Two brass terminal blocks carry 208 A, at under 60 V, in the nose of an induction heater's handpiece. This part keeps them apart. Two identical pieces lie face to face, one turned over, and the work lamp's wires run between them.

Measure x back from the nose, y from the centre line and z from the plane where the two pieces meet.

- Block: its face lies at z = 2.5 mm, from x = 4.5 to 53, 22 mm wide. It has two 3 mm holes at x = 36, y = ±4.5.
- Shell keys: 1.8 mm thick at x = 39, with tips 9 mm from the centre line. They also stand in 2 mm grooves in the blocks' sides.
- Lamp: its 5.8 mm flange needs backing at x = 3.6. Two 0.5 mm legs, 2.5 mm apart in y, and two AWG28 wires run rearward at z = 0.
- Room: 30 mm wide, back to x = 66. At x = 5.6 to 7.4, two pads on the shell leave only 22.2 mm.

Tightening a coil puts 0.6 N m on a block, about z. The blocks may reach 100 °C. We build 3,000 handpieces a year, so 6,000 pieces.

Each piece fills half of the 5 mm between the blocks, so it is a plate 2.5 mm thick. PBT-GF30 V0 insulates, resists flame and stays stiff at 100 °C. At 6,000 a year, moulding gives the pegs and the channel in one shot.

The lamp's legs and wires run along the joint between the pieces. A channel 4 mm wide and 1 mm deep in each piece makes room for them, and leaves 1.5 mm of plastic toward each block. The front edge stands at x = 3.6 mm to back the lamp's flange.

Two 2.8 mm pegs enter the block. If they alone held the 0.6 N m, each would carry 0.6 / 0.009 = 67 N, or 11 MPa in shear. The shell keys also hold the block by its own grooves, so the pegs carry less. Notches 2.2 mm wide let the keys hold the plate as well.

The plate is 58 x 22 mm. Its tail, behind the block, carries one dowel and one hole, 6.5 mm either side of the centre line. Turned over, each dowel finds the other's hole, so one tool makes both pieces.

The model, in OpenSCAD:

```openscad
// Insulator, drawn as the lower piece: z = 0 is the plane where the two meet, and its block lies below, at z = -2.5.

$fn = 96;
eps = 0.01;

SIDES = [-1, 1];
DRAFT = 1;
RIDGE_X = 39;
PLAY = 0.1;
BLOCK_W = 22;
GROOVE_W = 2;
GROOVE_DEPTH = 3.5;
// each of two like halves
INSULATOR_X = 3.6;
INSULATOR_L = 58;
INSULATOR_T = 2.5;
CORNER_R = 1.5;
// the halves shut in the work lamp's legs and wires
CHANNEL_W = 4;
CHANNEL_DEPTH = 1;
PEG_X = 36;
PEG_Y = 4.5;
PEG_D = 3;
PEG_H = 2.3;
DOWEL_X = 57;
DOWEL_Y = 6.5;
PEG_CHAMFER = 0.4;

// how far the draft has moved a wall at height z
function drafted(z) = (z + INSULATOR_T) * tan(DRAFT);

module blank() {
    hull()
        for (x = [INSULATOR_X + CORNER_R, INSULATOR_X + INSULATOR_L - CORNER_R], s = SIDES)
            translate([x, s * (BLOCK_W / 2 - CORNER_R), -INSULATOR_T])
                cylinder(h = INSULATOR_T, r1 = CORNER_R, r2 = CORNER_R - drafted(0));
}

module key_groove() {
    low = [GROOVE_W + 2 * PLAY, 2 * GROOVE_DEPTH] + 2 * drafted(-INSULATOR_T - eps) * [1, 1];
    high = [GROOVE_W + 2 * PLAY, 2 * GROOVE_DEPTH] + 2 * drafted(eps) * [1, 1];
    translate([0, 0, -INSULATOR_T - eps])
        linear_extrude(height = INSULATOR_T + 2 * eps, scale = [high.x / low.x, high.y / low.y])
            square(low, center = true);
}

module channel() {
    low = CHANNEL_W / 2 + drafted(-CHANNEL_DEPTH);
    high = CHANNEL_W / 2 + drafted(eps);
    translate([INSULATOR_X - 1, 0, 0])
        rotate([90, 0, 90])
            linear_extrude(height = INSULATOR_L + 2)
                polygon([[-low, -CHANNEL_DEPTH], [low, -CHANNEL_DEPTH], [high, eps], [-high, eps]]);
}

module peg() {
    r = PEG_D / 2 - PLAY;
    rotate_extrude()
        polygon([[0, -eps], [r, -eps], [r, PEG_H - PEG_CHAMFER], [r - PEG_CHAMFER, PEG_H], [0, PEG_H]]);
}

difference() {
    blank();
    for (s = SIDES)  // for the shells' keys
        translate([RIDGE_X, s * BLOCK_W / 2, 0])
            key_groove();
    channel();  // half of the work lamp's channel
    translate([DOWEL_X, -DOWEL_Y, -INSULATOR_T - eps])
        cylinder(h = INSULATOR_T + 2 * eps, d = PEG_D);
}

// two pegs for its block, one for the other half
for (s = SIDES)
    translate([PEG_X, s * PEG_Y, -INSULATOR_T])
        mirror([0, 0, 1])
            peg();
translate([DOWEL_X, DOWEL_Y, 0])
    peg();
```
